Two cords stop the hinged lid of a drone from being pushed too far open. Design the piece that ties a cord to the inside of the lid.

Requirements:
- The lid is 1.5 mm formed ABS and must not be pierced.
- At the cord's place its inner face is hollow in both directions: 60.5 mm radius down the slope and about 394 mm round the lid.
- The cord is 2 mm thick and ends in a knot or loop.
- A push of 45 N on the lid's edge puts up to 90 N in each cord. The pull leaves the lid about 50° off the inward normal, mostly along the lid's circumference.
- Depth free below the skin: 25 mm.
- Outdoor temperatures, -10 to 40 °C.
- 80 pieces a year.

With no hole allowed in the lid, the pull must go through a bond, and thin ABS wants it spread. I give the piece a pad of 18 x 30 mm. About 58 N of the 90 N pulls straight off the skin, so the mean stress is 58 / 540 = 0.11 MPa.

The sideways part, about 69 N, acts at an eye 8 mm below the skin and tries to tip the pad. The 30 mm side therefore lies round the lid, in line with that pull.

The pad's back copies the double curve with 0.1 mm left for glue. That shape is awkward to mill and free to print, so it is sintered in PA12. The pad is 3.9 mm deep at the middle and about 3 mm at its corners.

The eye is a 5 mm thick tongue, 10 mm wide, with a 3.2 mm hole for the cord and 3.4 mm of material round it.

CAD program (CadQuery, mm):

```python
"""Stay anchor. A pad that is bonded into the lid's shoulder, with an eye for the cord.

Drawn in its place in the lid: z is the lid's axis and points up, with the lid's top at z = 123.
The pad's middle lies 139 mm out along x, and its back faces outward, 21 degrees off z.
"""

import math
import cadquery as cq

GLUE = 0.1  # play of a bonded seat
LID_SKIN = 1.5
LID_TOP, CROWN_R, LID_SHOULDER_R, LID_SHOULDER_X = 123, 700, 62, 118
STAY_Z = 108
STAY_EYE = 8

LID_SHOULDER_Z = LID_TOP - CROWN_R + math.sqrt((CROWN_R - LID_SHOULDER_R) ** 2 - LID_SHOULDER_X**2)

# The pad's place on the inside of the lid's shoulder, with z pointing out
rise = math.asin((STAY_Z - LID_SHOULDER_Z) / LID_SHOULDER_R)
out = cq.Vector(math.cos(rise), 0, math.sin(rise))
down = cq.Vector(math.sin(rise), 0, -math.cos(rise))
origin = cq.Vector(LID_SHOULDER_X, 0, LID_SHOULDER_Z) + out * (LID_SHOULDER_R - LID_SKIN)
STAY_PLACE = cq.Plane(origin=origin, xDir=down, normal=out)

# The room under the lid's shoulder, less the glue
room = (
    cq.Workplane("XZ")
    .pushPoints([(-LID_SHOULDER_X, LID_SHOULDER_Z)])
    .circle(LID_SHOULDER_R - LID_SKIN - GLUE)
    .revolve(360, (0, 0, 0), (0, 1, 0))
)

pad = (
    cq.Workplane(STAY_PLACE)
    .placeSketch(cq.Sketch().rect(18, 30).vertices().fillet(5))
    .extrude(-4)
)
eye = (
    cq.Workplane(cq.Plane(origin=origin, xDir=out * -1, normal=down))
    .pushPoints([(STAY_EYE / 2, 0)])
    .slot2D(STAY_EYE + 10, 10)
    .pushPoints([(STAY_EYE, 0)])
    .circle(1.6)
    .extrude(2.5, both=True)
)
# The pad closes no part of the cord's hole, which lies below it
anchor = pad.union(eye).intersect(room)

result = anchor
```
